The yokes of a transformer core are stacks of thin sheet, held between two steel channels 1200 long. Studs pull the channels together only near their ends, 1080 apart, so the middle gapes and hums. We want a tie round yoke and channels there, two on each yoke, 800 a year.

In section, from the yoke's axis:

- The yoke's widest packet is 200 high and 108 deep.
- The channels are 152.4 high. Their flanges point outward and end 200.35 from the axis.
- On the side of the coils, a pressure ring lies 15 from the yoke, with a board of 3 still to fit between.
- Along the yoke, the tie has room from 160 to 189 from the core's middle.

Each tie should press each channel inward with about 14 kN. The yoke's flux induces 16 V in any closed metal loop round it. The core is dried in an oven and then works in oil, up to 100 °C.

A steel strap would be the obvious tie, but closed round the yoke it is a shorted turn with 16 V in it, and would burn. I wind the band from resin glass tape, which is strong and does not conduct. The resin cures while the core dries.

The tape is wound in place, under tension, through the window. It runs over the corners of the widest packet and from there to the tips of the channels' flanges, so its inside is an eight-sided loop, 200 high and 401 across. The sloping runs lie only 9° off level, so nearly all their pull presses the channels inward. Two runs at 7 kN give 2 x 7 x cos 9° = 13.8 kN.

The band is 20 wide and 3 thick. Its first turn is a pressboard strip, which guards the tape from the steel's edges but carries no pull. The strip may take up to 1 of the 3, so at least 2 is glass. The stress is then at most 7000 / (20 x 2) = 175 MPa, which still leaves glass tape a wide margin. With the board of 3 on top, 9 of the 15 towards the pressure ring stays open. The width fits in the 29 of room along the yoke.

CAD program (CadQuery, mm):

```python
"""Yoke band. Resin glass tape, wound through the window at 7 kN; it draws the middle of both clamps onto the yoke."""

import cadquery as cq

PACKETS = ((200, 108), (190, 148), (180, 171), (165, 196), (150, 215), (130, 234), (100, 255))  # width of strip, depth of stack
LIMB_W, STACK = PACKETS[0][0], PACKETS[-1][1]
BOARD_T = 3
CLAMP_H = 152.4
CLAMP_W = 69.85
CLAMP_BACK = STACK / 2 + BOARD_T
BAND_W = 20
BAND_T = 3

half = [(PACKETS[0][1] / 2, -LIMB_W / 2), (CLAMP_BACK + CLAMP_W, -CLAMP_H / 2), (CLAMP_BACK + CLAMP_W, CLAMP_H / 2), (PACKETS[0][1] / 2, LIMB_W / 2)]
outline = half + [(-x, -y) for x, y in half]

inside = cq.Workplane("XY").polyline(outline).close().extrude(BAND_W / 2, both=True)  # its first turn is a pressboard strip over the edges
band = (
    cq.Workplane("XY")
    .polyline(outline)
    .close()
    .offset2D(BAND_T)
    .extrude(BAND_W / 2, both=True)
    .cut(inside)
)

result = band
```
